Inside a robot's leg, a servo lies between two side plates whose inner faces are 20 mm apart. Its upper lug, 15 mm wide and 2.5 mm thick, rests against the left plate, and this part fills the rest of the gap so that the plates can be drawn together there. From the hip's axis as datum, two M3 screws pass through plates and lug 12 mm up, 4 mm to either side of the middle. The servo's case ends 8.5 mm up, and the plates end at 17 mm. The hip's torque of at most 1.8 N m puts about 42 N on this pair of screws. When the leg folds right back, a thin steel spring bends over the part's upper front edge. Five a year.

The gap is 20 - 2.5 = 17.5 mm, and that is the part's thickness. Two separate sleeves would do for the screws, but they are fiddly to place in a closed leg, and the spring would catch between them. One block holds both screws at their distance and gives the spring a smooth back to lie on.

It is 15 mm wide like the lug, and 6.5 mm high. It starts 0.3 mm above the servo's case, so that it never bears on the case, and ends at 15.3 mm, inside the plates' outline. The corners have a radius of 2.5 mm, so the spring is not bent over a sharp edge.

Sintered PA12 is light and strong enough. The 42 N lies across the screws and passes from the lug into the plates; what the block bears is the squeeze of the screws. Tightened to 0.5 N m, each pulls with about 0.8 kN, and 1.7 kN on the block's 75 mm² is 22 MPa, about half of what PA12 stands. They should be tightened no further. The holes are 3.3 mm, which lets M3 screws through after printing, with at least 1.5 mm of wall round them.

CAD program (OpenSCAD, mm):

```openscad
// Servo spacer.

$fn = 96;

PRINT_PLAY = 0.3;  // on the diameter or width of a printed seat, bonded or loose
M3_PRINTED = 3 + PRINT_PLAY;
INSIDE = 10;  // inner faces of the two side plates from the middle
SERVO = [15, 35.5, 29.5];
SERVO_TOP = 8.5;
SERVO_TAB = 6.5;
SERVO_TAB_T = 2.5;
SERVO_SCREW_X = 4;
SERVO_SCREW_Z = [12, -30.5];

high = 2 * INSIDE - SERVO_TAB_T;

module rounded_box(x0, x1, y0, y1, radius) {
    offset(r = radius)
        offset(delta = -radius)
            translate([x0, y0])
                square([x1 - x0, y1 - y0]);
}

linear_extrude(height = high)
    difference() {
        rounded_box(-SERVO[0] / 2, SERVO[0] / 2, SERVO_TOP + 0.3, SERVO_TOP + SERVO_TAB + 0.3, 2.5);
        for (side = [1, -1])
            translate([side * SERVO_SCREW_X, SERVO_SCREW_Z[0]])
                circle(d = M3_PRINTED);
    }
```
